A sheet steel housing on a travelling gantry has three faces, rear, top and front, and is open at its outer end and below. Your part closes the outer end and gives a cable chain something to pull on.

Measure outwards from the housing's inner end, rearwards from the beam, upwards from the underside of the tray alongside. The housing's walls are 1.5 thick, 244 apart inside, from 34.5 to 278.5 rearwards. They end 286.5 outwards, and there their lower edges are at 42; the top's upper face is at 115. The chain's end bar lies against your underside at 42, from 215 to 299 outwards. It has two M4 threads, 242 and 272 outwards and 189 rearwards. It pulls 100 N along the chain, rearwards or forwards. A motor and rising cables need the bottom open up to 180 outwards. One per machine, 200 a year.

End and floor can be one piece, so I fold an L from 1.5 mm DC01, the housing's own gauge, with a single bend. The bend lies along the outer lower edge, right above the chain's bar, and stiffens the sheet where the pull comes in.

The upright leg rises from 42 to 115 and covers the open end, its outside at 288. The floor runs inwards to 190: that backs the bar from its inner edge and leaves the bottom open for motor and cables.

At 244 wide it fits between the walls, so the weld runs along both sides, and also along the upright leg's top edge. The pull is square to the walls, so it is the upright leg that carries the 100 N, as shear in its own plane, up into the housing's top. Two 4.5 mm holes take the chain's M4 screws. It is welded in before powder coating, and its cut edges are broken 0.3.

The model, in build123d:

```python
"""Chain box floor.

Outwards is -x, from the housing's inner end at x = -780; rearwards is -y, from the beam's rear face at y = -75;
upwards is +z, from the tray's underside at z = 140.
"""

import math
from collections import namedtuple
from build123d import *

Screws = namedtuple("Screws", "kind d length way points")
Chain = namedtuple("Chain", "pitch height width lid links bend stop end")
BUTTON = "ISO7380"
RIGHT = (1, 0, 0)
LEFT = (-1, 0, 0)
FRONT = (0, 1, 0)
REAR = (0, -1, 0)
UP = (0, 0, 1)
BOTH, CUT, HERE, TURNED = (1, -1), Mode.SUBTRACT, Location(), Rot(0, 0, 180)
CLEARANCE = {2: 2.4, 3: 3.4, 4: 4.5, 5: 5.5, 6: 6.6, 8: 9, 10: 11}
COUNTERBORE = {2: 4.4, 3: 6.5, 4: 8, 5: 9.5, 6: 11, 8: 14.5, 10: 17.5}


def spaced(count, pitch, middle=0):
    return [middle + pitch * (k - (count - 1) / 2) for k in range(count)]


def facing(point, way):
    return Plane(point, z_dir=way).location


HEAD_X, BEAM_Y = -450, 3355
THIN = 1.5
EDGE_BREAK = 0.3  # on cut edges that a hand meets
FINGER_GAP = 25
BLOCK_H = 30
WAY_Z = 598
GANTRY_Z = WAY_Z + BLOCK_H
GANTRY = Pos(0, BEAM_Y, GANTRY_Z)
PLATE_T = 25
RISER_H = 87
BEAM = 150
SEAT = 4
BEAM_Z = PLATE_T + RISER_H + BEAM / 2
TRAY_Y0 = -355
TRAY_Z0 = 140
TRAY_FLOOR = TRAY_Z0 + THIN
BOX_X0, BOX_X1, BOX_Y1, BOX_Z0, BOX_Z1 = -1068, -970, -108, 182, 255
CARRIAGE_Z = BEAM_Z + BEAM / 2 + SEAT + BLOCK_H
CARRIAGE = GANTRY * Pos(HEAD_X, 0, CARRIAGE_Z)
HOOD_HOLE_Z = 100.5
RIB_Y = 157
Z_BLOCK_H = 28
SLIDE_Y = RIB_Y + Z_BLOCK_H
SLIDE_T = 15
HEAD_W = 90
HEAD_Y = SLIDE_Y + SLIDE_T + HEAD_W / 2
TROUGH_Z = 298
Y_CHAIN_X, Y_CHAIN_Y0, Y_CHAIN_Y1 = -1037, 1520, 3060
X_CHAIN_Y, X_CHAIN_X0, X_CHAIN_X1 = -290, -15, HEAD_X - 10
Z_CHAIN_SPAN, Z_CHAIN_Z0, Z_CHAIN_Z1 = 250, 390, 395
END_BAR_T = 9
Y_CHAIN = Chain(62.5, 55, 100, 58, 34, 30, 30, (Y_CHAIN_Y0 - Y_CHAIN_Y1, GANTRY_Z + BOX_Z0 - TROUGH_Z - 55))
X_CHAIN = Y_CHAIN._replace(width=80, links=16, bend=33, stop=33, end=(X_CHAIN_X1 - X_CHAIN_X0, CARRIAGE_Z + HOOD_HOLE_Z - TRAY_FLOOR - Y_CHAIN.height / 2))
Z_CHAIN = Chain(47, 30, 65, 20, 15, 22, 30, (Z_CHAIN_Z1 - Z_CHAIN_Z0, Z_CHAIN_SPAN))
Y_CHAIN_START = Plane((Y_CHAIN_X, Y_CHAIN_Y0, TROUGH_Z + Y_CHAIN.height / 2), x_dir=REAR, z_dir=LEFT).location
X_CHAIN_START = GANTRY * Plane((X_CHAIN_X0, X_CHAIN_Y, TRAY_FLOOR + X_CHAIN.height / 2), x_dir=RIGHT, z_dir=REAR).location
Z_CHAIN_START = CARRIAGE * Plane((0, HEAD_Y - Z_CHAIN_SPAN, Z_CHAIN_Z0), x_dir=UP, z_dir=LEFT).location
CHAINS = {"y": (Y_CHAIN, Y_CHAIN_START), "x": (X_CHAIN, X_CHAIN_START), "z": (Z_CHAIN, Z_CHAIN_START)}
MOVING_END = {axis: start * Pos(*chain.end, 0) * TURNED for axis, (chain, start) in CHAINS.items()}


def outline(points):
    """A sketch through corners (u, v) or (u, v, radius)."""
    if sum(a[0] * b[1] - b[0] * a[1] for a, b in zip(points, points[1:] + points[:1])) < 0:
        points = points[::-1]
    with BuildSketch() as sketch:
        Polygon(*[p[:2] for p in points], align=None)
        for radius in sorted({p[2] for p in points if len(p) > 2 and p[2]}):
            rounded = [p[:2] for p in points if p[2:] == (radius,)]
            fillet([v for v in sketch.vertices() if any(math.dist((v.X, v.Y), p) < 0.001 for p in rounded)], radius)
    return sketch.sketch


def folded(line, t, radius=None):
    """The section of a sheet of thickness t that is bent along its middle line; a corner may name its own inside radius."""
    ways = [(Vector(b[:2]) - Vector(a[:2])).normalized() for a, b in zip(line, line[1:])]
    sides = {1: [], -1: []}
    for point, before, after in zip(line, ways[:1] + ways, ways + ways[-1:]):
        mitre = Vector(-before.Y - after.Y, before.X + after.X) * (t / 2 / (1 + before.dot(after)))
        turn, inside = before.cross(after).Z, point[2] if len(point) > 2 else radius or t
        for s in BOTH:
            sides[s].append((point[0] + s * mitre.X, point[1] + s * mitre.Y, 0 if abs(turn) < 0.001 else inside + t * (s * turn < 0)))
    return sides[1] + sides[-1][::-1]


def prism(axis, start, end, *outlines, mode=Mode.ADD):
    """Extrudes outlines along an axis; they are drawn in (y, z), (x, z) or (x, y)."""
    plane, way = {"x": (Plane.YZ.offset(start), RIGHT), "y": (Plane.XZ.offset(-start), FRONT), "z": (Plane.XY.offset(start), UP)}[axis]
    extrude([plane * outline(points).face() for points in outlines], amount=end - start, dir=way, mode=mode)


def heads(rows, frames=(HERE,)):
    rows = [rows] if isinstance(rows, Screws) else rows
    return [frame * facing(point, row.way) for frame in frames for row in rows for point in row.points]


def drill(rows, frames, d, below, above=0):
    with Locations(*[head * Pos(0, 0, (above - below) / 2) for head in heads(rows, frames or (HERE,))]):
        Cylinder(d / 2, above + below, mode=CUT)


def clear(row, *frames, counterbore=0):
    """Clearance holes for a row of screws, repeated in each frame."""
    drill(row, frames, CLEARANCE[row.d], row.length)
    if counterbore:
        drill(row, frames, COUNTERBORE[row.d], 0, counterbore)


def break_edges(sheet, size, over=FINGER_GAP):
    """Chamfers the cut edges of a sheet piece that are over so long, on both sides; a size of 0 leaves it as the laser cuts it."""
    if size:
        normals = {}
        for face in sheet.faces():
            for edge in face.edges().filter_by(lambda edge: max(edge.bounding_box().size) > over):
                normals.setdefault(edge, []).append(face.normal_at(edge @ 0.5))
        chamfer([edge for edge, sides in normals.items() if sides[0].get_angle(sides[-1]) > 45], size)


def seen_from(place, *frames):
    return [place.inverse() * frame for frame in frames or (HERE,)]


def chain_screws(chain, side, t):
    """Two screws through a bracket of thickness t into the outer (-1) or inner (1) bar of a chain's end piece."""
    return Screws(BUTTON, 4, 2 * int((t + END_BAR_T) / 2), (0, side, 0), [(chain.pitch / 2, side * (chain.height / 2 + t), z) for z in spaced(2, 30)])


edge_break = EDGE_BREAK

x, z = BOX_X0 + THIN / 2, BOX_Z0 + THIN / 2
with BuildPart() as floor:
    prism("y", TRAY_Y0 + THIN, BOX_Y1 - THIN, folded([(x, BOX_Z1), (x, z), (BOX_X1, z)], THIN))
    clear(chain_screws(Y_CHAIN, -1, THIN), *seen_from(GANTRY, MOVING_END["y"]))
    break_edges(floor.part, edge_break)

result = floor.part
```
